- Purpose: feeds water to the whipping sweep hose behind a pool cleaner, and lets the owner throttle it by hand.
- Datum: centre of a 13.4 mm hole in the frame's upright rear wall, on the wall's rear face. The wall is about 2.8 mm thick. From the hole a slot 10.8 mm high runs 14.5 mm to the left.
- The part comes from the front. Two 4.2 x 13 mm thread-forming screws reach it from behind, 15 mm above and below the centre.
- Supply: soft tube of 7.9 mm bore, from straight below, 22 mm ahead of the datum.
- Sweep hose: soft, 9.5 mm bore, leaves straight to the rear, with its end no more than 50 mm behind the wall.
- Throttle: a knurled M5 x 16 screw, worked from the left behind the wall, from open to nearly shut in 5 mm.
- 1.3 bar, constant tugging by the hose, sun and chlorine.
- 30,000 a year.

Two barbs at right angles, a screw flange and a valve go into one ASA moulding, since its rear end stands in the sun.

A body about 13 mm across passes through the wall's hole. Ears above and below it bear on the wall's inner face, so the hose's tugging pulls it against the wall, and the two screws only keep it there. Each barb is 17 mm long and a little larger than its hose's bore.

For the throttle a 10 mm boss stands out to the left, 12 mm behind the wall, and slips through the slot during assembly. The bore is 6.2 mm there. With the screw backed out, its tip lies at the edge of the bore. After 5 mm the head meets the boss and the tip leaves 1.1 mm, so the tail can't be shut off by mistake.

Two mould halves and two slides form the passages. The M5 hole is cored and then tapped.

CAD program (build123d, mm):

```python
"""Tail barb. The datum, the centre of the wall's hole on its rear face, lies at (0, 144, 120); +x is left, +y is to the rear, +z is up."""

import math
from build123d import *

DRAFT = 0.6
PILOT_D = 3.3
TUBE_BORE = 7.9
BARB_L = 17
BARB_BORE = 6
TAIL_BORE = 9.5  # 3/8 x 1/2 inch soft tube
TAIL_Y = 144
DECK_Z1 = 84
TAIL_Z, TAIL_SCREW_Z, TAIL_BARB_Y, TAIL_VALVE_Y, TAIL_END_Y = 120, 15, 122, 156, 186
VALVE_BOSS = 14
VALVE_BOSS_D = 10
PLATE_Y = 140.8  # inner face of the upright at the height DECK_Z1
ALONG_X = Plane.YZ  # a piece's z lies along the product's x
REARWARD = Plane(origin=(0, 0, 0), x_dir=(1, 0, 0), z_dir=(0, 1, 0))


def lean(height, angle=DRAFT):
    return height * math.tan(math.radians(angle))


def polar(r, degrees):
    return r * math.cos(math.radians(degrees)), r * math.sin(math.radians(degrees))


def outline(*runs):
    """A closed face through points; a list of points among them is a smooth curve, and a point's third number is the radius of its corner."""
    ends = [(r[0], r[-1]) if isinstance(r, list) else (r[:2], r[:2]) for r in runs]
    with BuildSketch() as face:
        with BuildLine():
            for run, (_, end), (start, _) in zip(runs, ends, ends[1:] + ends[:1]):
                if isinstance(run, list):
                    Spline(*run)
                if math.dist(end, start) > 1e-6:
                    Line(end, start)
        make_face()
        for x, y, radius in (r for r in runs if isinstance(r, tuple) and len(r) == 3):
            fillet(face.vertices().sort_by_distance((x, y))[0], radius)
    return face.sketch


def disc(d, at=(0, 0)):
    return Pos(*at) * Face(Wire.make_circle(d / 2))


def oblong(x0, x1, y0, y1):
    return outline((x0, y0), (x1, y0), (x1, y1), (x0, y1))


def turned(*profile, on=Plane.XY, mode=Mode.ADD):
    """Revolves a profile of (radius, height) about the z axis of a plane."""
    on = Plane(on) if isinstance(on, Location) else on
    return revolve(Plane(on.origin, on.x_dir, -on.y_dir) * outline(*profile), Axis(on.origin, on.z_dir), mode=mode)


def raised(face, start, end, taper=0, on=Plane.XY, mode=Mode.ADD):
    """Extrudes a face between two levels of a plane; with a taper it narrows toward the end."""
    return extrude(on.offset(start) * face, amount=abs(end - start), dir=on.z_dir * math.copysign(1, end - start), taper=taper, mode=mode)


def add_barb(on, bore=TUBE_BORE):
    """A barb for a soft tube, standing on a plane."""
    r = bore / 2 + 0.2
    turned((0, -1), (r, -1), (r, BARB_L - 6.2), (r + 0.4, BARB_L - 6), (r - 0.3, BARB_L), (0, BARB_L), on=on)


def barb_bore(on, depth, mode=Mode.SUBTRACT):
    """The passage of a barb, down to a depth behind its foot."""
    r = BARB_BORE / 2
    return turned((0, -depth), (r - lean(BARB_L + depth), -depth), (r, BARB_L), (r, BARB_L + 1), (0, BARB_L + 1), on=on, mode=mode)


def port(origin, way):
    return Plane(origin=origin, z_dir=way)


def plate_y(z):
    """The inner face of the upright, which leans by its draft."""
    return PLATE_Y + lean(z - DECK_Z1)


TAIL_PORT = port((0, TAIL_BARB_Y, TAIL_Z - 8), (0, 0, -1))


def add_ears(face, z, y0):
    """A disc with two ears that bear on the inside of the upright."""
    with BuildPart(mode=Mode.PRIVATE) as ears:
        raised(Pos(0, -z) * face, y0 - 1, TAIL_Y, on=REARWARD)
        raised(outline((y0 - 2, z - 25), (plate_y(z - 25), z - 25), (plate_y(z + 25), z + 25), (y0 - 2, z + 25)), -25, 25, on=ALONG_X, mode=Mode.INTERSECT)
        raised(outline((0, y0 - 0.5), (25, y0), (25, TAIL_Y), (-25, TAIL_Y), (-25, y0)), z - 25, z + 25, mode=Mode.INTERSECT)
    add(ears.part)


def ear_plan(middle_d, spread, angle):
    with BuildSketch() as face:
        Circle(middle_d / 2)
        with Locations(polar(spread, angle), polar(-spread, angle)):
            Circle(4.3)
        add(Rot(0, 0, angle) * outline((-spread, -4.35), (0, -4.8), (spread, -4.35), (spread, 4.35), (0, 4.8), (-spread, 4.35)) if not angle else Rot(0, 0, angle) * oblong(-spread, spread, -1.5, 1.5))
    return face.sketch


TAIL_OUT = port((0, TAIL_END_Y - BARB_L, TAIL_Z), (0, 1, 0))


def tail_bore(mode):
    return turned((0, TAIL_BARB_Y - 3), (2.7, TAIL_BARB_Y - 3), (3.4, TAIL_END_Y), (3.4, TAIL_END_Y + 1), (0, TAIL_END_Y + 1), on=REARWARD.shift_origin((0, 0, TAIL_Z)), mode=mode)


tapped = True

with BuildPart() as part:
    add_ears(ear_plan(15, TAIL_SCREW_Z, 90), TAIL_Z, 131)
    turned((0, TAIL_BARB_Y - 5.6), (4, TAIL_BARB_Y - 5.6), (5.9, TAIL_BARB_Y - 3.5), (6.4, TAIL_Y), (6.2, TAIL_OUT.origin.Y - 0.2), (0, TAIL_OUT.origin.Y), on=REARWARD.shift_origin((0, 0, TAIL_Z)))
    turned((0, -8), (5.4, -8), (5.4, -0.1), (0, 0), on=TAIL_PORT)
    raised(disc(VALVE_BOSS_D, (TAIL_VALVE_Y, TAIL_Z)), 0, VALVE_BOSS, 1, on=ALONG_X)
    add_barb(TAIL_PORT)
    add_barb(TAIL_OUT, TAIL_BORE)
    tail_bore(Mode.SUBTRACT)
    barb_bore(TAIL_PORT, 7)
    for s in (1, -1):
        raised(disc(PILOT_D, (0, -TAIL_Z + s * TAIL_SCREW_Z)), 129, TAIL_Y, on=REARWARD, mode=Mode.SUBTRACT)
    raised(disc(5 if tapped else 3.9, (TAIL_VALVE_Y, TAIL_Z)), VALVE_BOSS + 1, 0, 0 if tapped else 1, on=ALONG_X, mode=Mode.SUBTRACT)  # M5

result = part.part
```
